A 45 kW motor running at 1470 rpm drives a granulator's rotor through five SPB belts, and the pulley on the rotor has a pitch diameter of 630 mm; the rotor should turn at 560 to 600 rpm. The motor's shaft is 60 mm in diameter and 140 mm long from its 70 mm shoulder, with an 18 mm h9 key that is 125 mm long and stands 4 mm proud, and an M20 screw with a 110 mm washer closes its end. Measured from that shoulder, the belts run at 52.5, 71.5, 90.5, 109.5 and 128.5 mm; the torque is 292 N m, and 25 pieces a year are needed.

For 583 rpm the pitch diameter is 250 mm. The five grooves follow ISO 4183 with a 38 degree angle and take up a rim 101 mm wide.

The belts sit toward the shaft's end, so a hub of 110 mm diameter fills the 40 mm back to the shoulder. Over all the pulley is 141 mm long, 1 mm more than the shaft. The end washer therefore presses on the pulley, not on the shaft, and clamps it against the shoulder.

The bore is 60 H7 with a 2 mm lead-in at the hub. The keyway is broached 18.1 mm wide, so the pulley slides over the key. The key's flank carries 292 / 0.03 = 9.7 kN on about 4 x 125 mm, or 19 MPa.

Continuous-cast iron bar suits this: it turns cleanly, wears well against belts, and needs no pattern for 25 pieces. The body is left solid between grooves and bore.

CAD program (CadQuery, mm):

```python
"""Motor pulley. Bore 60 H7 and keyway 18 D10 for the shaft of IEC frame 225M.

z runs toward the shaft's end from the rim's inner face; the shaft's shoulder lies at z = -40.
"""

import math
import cadquery as cq

SMALL_D = 250
BELTS = 5
GROOVE_PITCH = 19
GROOVE_EDGE = 12.5
GROOVE_W = 14
GROOVE_UP = 3.5
GROOVE_DOWN = 14
GROOVE_ANGLE = 38
PULLEY_W, PULLEY_END, MOTOR_HUB_D = (BELTS - 1) * GROOVE_PITCH + 2 * GROOVE_EDGE, 660, 110
MOTOR_D = 60
MOTOR_E = 140
MOTOR_KEY = 18
MOTOR_X = PULLEY_END - MOTOR_E - 1
MOTOR_HUB, LEAD_IN, MOTOR_KEYWAY = PULLEY_W - PULLEY_END + MOTOR_X, 2, MOTOR_D / 2 + 4.4  # DIN 6885
KEYWAY_W = MOTOR_KEY + 0.1  # broached to 18 D10 (18.05 to 18.12), the sliding fit of DIN 6885 on the motor's h9 key


def turned(*outline):
    """A round piece from its half section, as (radius, z)."""
    return cq.Workplane("XZ").polyline(outline).close().revolve(360, (0, 0, 0), (0, 1, 0))


def groove_half(r):
    """Half the width of a belt groove at r above its pitch line."""
    return GROOVE_W / 2 + r * math.tan(math.radians(GROOVE_ANGLE / 2))


GROOVES = [GROOVE_EDGE + k * GROOVE_PITCH for k in range(BELTS)]


def rim_outline(d):
    flanks = [(-1, GROOVE_UP), (-1, -GROOVE_DOWN), (1, -GROOVE_DOWN), (1, GROOVE_UP)]
    return [
        (d / 2 + GROOVE_UP, 0),
        *[(d / 2 + r, z + s * groove_half(r)) for z in GROOVES for s, r in flanks],
        (d / 2 + GROOVE_UP, PULLEY_W),
    ]


pulley = turned(
    (MOTOR_D / 2, MOTOR_HUB + LEAD_IN),
    (MOTOR_D / 2 + LEAD_IN, MOTOR_HUB),
    (MOTOR_HUB_D / 2, MOTOR_HUB),
    (MOTOR_HUB_D / 2, 0),
    *rim_outline(SMALL_D),
    (MOTOR_D / 2, PULLEY_W),
)
keyway = cq.Workplane("XY").box(MOTOR_KEYWAY, KEYWAY_W, 3 * PULLEY_W, centered=(False, True, True))

result = pulley.cut(keyway)
```
